A shoulder strap helps to carry a worn extra arm, and it needs an anchor on the limb.

Measure along the limb from its root, and round it from the front toward the top. The skin is glossy coated cloth over an eight-sided tube, about 90 mm across flats, with well-rounded corners. A joint between the tube and the root's cap lies at 36 mm. The strap's foot covers 44 to 101 mm along the limb and 22° to 45° round it, then leaves upward along the surface.

It pulls with 12 N, and 18 N at the end of the arm's travel. Nothing may pierce the tube. The anchor is in full view, white on black, and is used indoors. We build ten a year.

With no holes allowed in the tube, the pull has to go into the skin through adhesive, and adhesive wants area and shear. I make the gusset a patch of white cloth tape, 0.5 mm thick, from 17 to 115 mm along the limb and from 1° to 118° round it. That is about 6,550 mm², so 18 N comes to 0.003 MPa.

The strap leaves along the surface, so most of its pull is shear. The patch extends past the strap's foot on every side, and far over the top of the limb, in the direction of the pull.

Cloth can be sewn: the strap is stitched to the patch first, and the two are then stuck on together. The patch also runs 19 mm over the joint at the cap. It is cut flat and curved to the limb, with an irregular hand-cut outline.

CAD program (FreeCAD, mm):

```python
"""Gusset."""

import math

import FreeCAD as App
import Part
from FreeCAD import Vector


class Limb:
    """A tapered eight-sided card tube: where it starts and ends, its half width there, and the radius of its folds."""

    def __init__(self, start, end, half_start, half_end, fold):
        self.start = start
        self.end = end
        self.half_start = half_start
        self.half_end = half_end
        self.fold = fold

    def half(self, x):
        return self.half_start + (self.half_end - self.half_start) * (x - self.start) / (self.end - self.start)


TAPE = 0.5
FACETS = 8
UPPER = Limb(36, 186, 44, 40.5, 32)
PATCH_LAYER = 2 * TAPE
GUSSET = [(45, 1), (78, 16), (88, 15), (94, 21), (108, 26), (115, 91), (110, 118), (50, 118), (17, 96), (17, 77), (28, 62), (41, 48)]


def tube(limb, start, end, grow):
    """The limb's solid, grown outward from the outside of its card."""
    sections = []
    for x in (start, end):
        radius = (limb.half(x) + grow) / math.cos(math.pi / FACETS)
        corners = []
        for i in range(FACETS):
            angle = (2 * i + 1) * math.pi / FACETS
            corners.append(Vector(x, radius * math.cos(angle), radius * math.sin(angle)))
        sections.append(Part.makePolygon(corners + corners[:1]))
    solid = Part.makeLoft(sections, True, True)
    folds = [e for e in solid.Edges if start + 1 < e.CenterOfMass.x < end - 1]
    return solid.makeFillet(limb.fold + grow, folds)


limb = UPPER
layer = PATCH_LAYER
outline = GUSSET
thick = TAPE

places, angles = zip(*outline)
middle, start, end = (min(angles) + max(angles)) / 2, min(places) - 1, max(places) + 1

# The outline fans out from the limb's axis, between two planes square to its middle angle
sections = []
for depth in (5, 60):
    points = []
    for x, a in outline:
        reach = depth / math.cos(math.radians(a - middle))
        points.append(Vector(x, -reach * math.cos(math.radians(a)), reach * math.sin(math.radians(a))))
    sections.append(Part.makePolygon(points + points[:1]))
fan = Part.makeLoft(sections, True, True)

patch = tube(limb, start, end, layer + thick)
patch = patch.cut(tube(limb, start - 1, end + 1, layer))
patch = patch.common(fan)

result = patch
Part.show(result)
```
